This is one wall of a robot pedestal's square column, on a side where the supply conduit passes through. The column is 380 mm square outside, with four 12 mm walls of equal width, each butting against the next. Floor plate and top plate are 371 mm apart, and the wall is welded to both.

Take the wall's lower edge and its middle as datum. The conduit is 55.5 mm across. Its centre crosses the wall 95 to 100 mm up and as much as 26 mm to one side, and it must not rub. The column sees a tipping moment of 9,000 N m when the robot stops in an emergency. Two walls per pedestal have such a passage, so 2,000 a year. The air is oily and dusty.

Four equal walls that each overlap one neighbour close a 380 mm square if each is 380 − 12 = 368 mm wide. The height is the 371 mm between the plates.

The passage is a 130 mm round hole on the wall's middle, 110 mm above its foot. At its worst place the conduit's centre is √(26² + 15²) = 30 mm off the hole's, which leaves 65 − 30 − 28 = 7 mm before it touches. A round hole has no corner to start a crack or cut a sleeve.

The hole costs little strength. With openings in two opposite walls the column still has a section modulus of about 1.3 million mm³ across its corners, where it is least, so 9,000 N m gives 7 MPa. S235 is ample and welds easily.

Outline and hole are cut in one pass of the laser from 12 mm plate. Paint follows once the pedestal is welded.

The part in CadQuery (millimetres):

```python
"""Port wall. The origin is a lower corner: x runs along the foot, with the wall's middle at x = 184, y runs up, and z through the thickness."""

import cadquery as cq

PEDESTAL_HEIGHT = 415
FLOOR_THICK = 20
TOP_THICK = 24
COLUMN, COLUMN_THICK = 380, 12
COLUMN_PORT, COLUMN_PORT_HEIGHT = 130, 110  # the supply passes through two walls
COLUMN_HEIGHT = PEDESTAL_HEIGHT - FLOOR_THICK - TOP_THICK


def make_column_wall():
    return cq.Workplane("XY").box(
        COLUMN - COLUMN_THICK, COLUMN_HEIGHT, COLUMN_THICK, centered=False
    )


wall = (
    make_column_wall()
    .faces(">Z")
    .workplane(origin=(0, 0, COLUMN_THICK))
    .moveTo((COLUMN - COLUMN_THICK) / 2, COLUMN_PORT_HEIGHT)
    .hole(COLUMN_PORT)
)

result = wall
```
